The operating console on a spraying robot has a removable face plate, and this seal keeps wash water out from under it.

- The face is 181.6 mm long down its slope and 300 mm wide.
- It seats on folded edges 26 mm deep at the upper and lower ends. At the sides there is only the edge of a 1.5 mm sheet, flush with the outside.
- Four M4 screws pass through, 16 mm from the upper and lower ends and 128 mm to each side of the centre.
- Behind the face, a touch panel's body begins 27 mm from the upper end, and button nuts reach to 153 mm.
- The gap under the tightened face is 2 mm.
- The face comes off for service, and the seal should stay with it.
- 20 a year.

Thin sheet edges can't press a hard gasket evenly, so this one is soft closed foam, EPDM with an adhesive back that sticks to the face. It is 3 mm thick when free. The 2 mm gap squeezes it by a third.

Foam and four screws alone can't hold that gap. The screws would crush the foam at the corners, and across the 256 mm between them the face is too limp. At about 20 kPa the foam on the two ends pushes with 0.95 N per mm of width, which would bow a plain 1.5 mm stainless sheet by some 5 mm, against a squeeze of 1 mm. So the designer of the face and the folded edges is asked for one more M4 screw at the middle of the upper end and one at the middle of the lower, 16 mm in; half the span bows a sixteenth as much, about 0.3 mm. Each of the six screws is also to have a stainless spacer 2 mm long and 8 mm outside, glued to the back of the face so that none drops into the console when the face comes off. Without these screws and spacers the gap isn't held.

The frame is one piece, so there are no joints at the corners. Outside it measures 181.0 × 299.4 mm, just within the face. The opening is 133.6 × 284 mm. That leaves strips nearly 24 mm wide on the folded ends, which surround the screws, and 7.7 mm at the sides. Only the outer 1.2 mm of that lies on the sheet's edge, so the frame must be stuck on within 0.5 mm of its place across the face; 1.2 mm off to one side would leave the other edge bare. The panel and the nuts stay inside the opening.

Six 8.5 mm holes clear the spacers, so no foam is caught under them, and leave 11 mm of foam toward the outside. Cutting by laser needs no die for 20 a year.

The part in build123d (millimetres):

```python
"""Console gasket. At its free thickness; the face squeezes it by a third."""

import math
from build123d import *

GASKET_T = 3
CONSOLE_W = 300
CONSOLE_RETURN = 26
FACE_SCREWS = (16, 128)
SPACER_HOLE = 8.5  # clears the 8 mm spacers that hold the gap
CONSOLE = ((0, 0), (0, 232), (-29, 271), (42, 312), (135, 156), (67, 150), (67, 0))  # side outline, from the foot of its front
FACE_L = math.dist(CONSOLE[3], CONSOLE[4])
CUT = Mode.SUBTRACT


def about(size):
    return (-size / 2, size / 2)


FACE_SCREWS_AT = [(s, y) for s in (FACE_SCREWS[0], FACE_L - FACE_SCREWS[0]) for y in (*about(2 * FACE_SCREWS[1]), 0)]

with BuildPart() as gasket:
    with BuildSketch(), Locations((FACE_L / 2, 0)):
        RectangleRounded(FACE_L - 0.6, CONSOLE_W - 0.6, 3)
        RectangleRounded(FACE_L - 2 * CONSOLE_RETURN + 4, CONSOLE_W - 16, 3, mode=CUT)
    extrude(amount=GASKET_T)
    with Locations(*FACE_SCREWS_AT):
        Hole(SPACER_HOLE / 2)

result = gasket.part
```
